We need the front support for the counterweights on a walk-behind lifter; one per machine, 60 a year. It carries a stack on each side of the tail box.

Measured from the machine's centre line, the box walls lie between 49 and 59 on both sides. Eleven steel plates, each 20 thick with a 32 mm hole, fill 59 to 279. The finished stack may be 14 thinner or 7 thicker.

Per side, this support carries 150 kg centred 123 mm outside the wall. Allow double for bumps. The plates must be clamped so they do not rattle, and must stay on if the clamping works loose. The crew removes them on site with a spanner, in rain and dirt. The front tyres reach 414 from the centre line; stay inside that.

One bar straight through the box lets the two stacks balance each other, instead of bending each wall separately. It is 30 mm bright S355 bar, 646 long, turned at both ends and welded into the walls.

Thirty millimetres passes the 32 mm holes easily. At the wall, 150 kg x 123 mm doubled for bumps gives 0.36 kN m, or about 137 MPa.

Each end takes an M30 x 2 thread from 267 to 309. It starts 12 inside the nominal stack face, so a nut still tightens on a thin stack, and runs 30 beyond it for a thick one with washer and nut.

Past the thread the bar steps down to a 20 mm neck, 14 long, with a 4.5 cross hole at 315 for a spring clip. If the nut backs off, the clip keeps it and the plates on. The 2 mm chamfers help the nut start. The ends reach 323, well inside the tyres.

The model, in build123d:

```python
"""Ballast bar."""

from functools import cache
from build123d import *

PLATE = 12
MEDIUM = 10
COLUMN_Y = 37  # inner face
TAIL_Y = COLUMN_Y + PLATE
BALLAST_T, INNER_PLATES, OUTER_PLATES = 20, 7, 4  # on each side
PEG_D = 30
BALLAST_Y = TAIL_Y + MEDIUM + (INNER_PLATES + OUTER_PLATES) * BALLAST_T
CLIP_HOLE = 4.5
CLIP_NECK = 20
PEG_PITCH = 2
PEG_THREAD = (BALLAST_Y - 12, BALLAST_Y + 30)
PEG_HOLE = PEG_THREAD[1] + 6
PEG_END = PEG_THREAD[1] + 14
STANDING = (Align.CENTER, Align.CENTER, Align.MIN)
CUT = Mode.SUBTRACT


def outline(*corners):
    """A polygon; a corner (x, y, r) is rounded."""
    with BuildSketch() as sketch:
        Polygon(*[corner[:2] for corner in corners], align=None)
        for x, y, *radius in corners:
            if radius:
                fillet(sketch.vertices().sort_by_distance((x, y, 0))[0], radius[0])
    return sketch.sketch


def turned(*profile, mode=Mode.ADD):
    """A profile of radii and heights, revolved about z."""
    revolve(Plane.XZ * outline(*profile), Axis.Z, mode=mode)


def along(point, direction, x=None):
    return Location(Plane(point, x_dir=x, z_dir=direction))


def round_bar(d, start, end, mode=Mode.ADD):
    run = Vector(end) - Vector(start)
    with Locations(along(start, run)):
        Cylinder(d / 2, run.length, align=STANDING, mode=mode)


def peg_end():
    """Thread and neck, measured from the middle of the machine."""
    r, neck, shoulder = PEG_D / 2, CLIP_NECK / 2, PEG_THREAD[1]
    return [(r, shoulder - PEG_PITCH), (r - PEG_PITCH, shoulder), (neck, shoulder), (neck, PEG_END - 2), (neck - 2, PEG_END), (0, PEG_END)]


def ballast_bar_profile():
    return [*[(r, -z) for r, z in peg_end()[::-1]], *peg_end()]


@cache
def make_ballast_bar():
    with BuildPart() as bar:
        turned(*ballast_bar_profile())
        for z in (-PEG_HOLE, PEG_HOLE):
            round_bar(CLIP_HOLE, (0, -PEG_D, z), (0, PEG_D, z), CUT)
    return bar.part


result = make_ballast_bar()
```
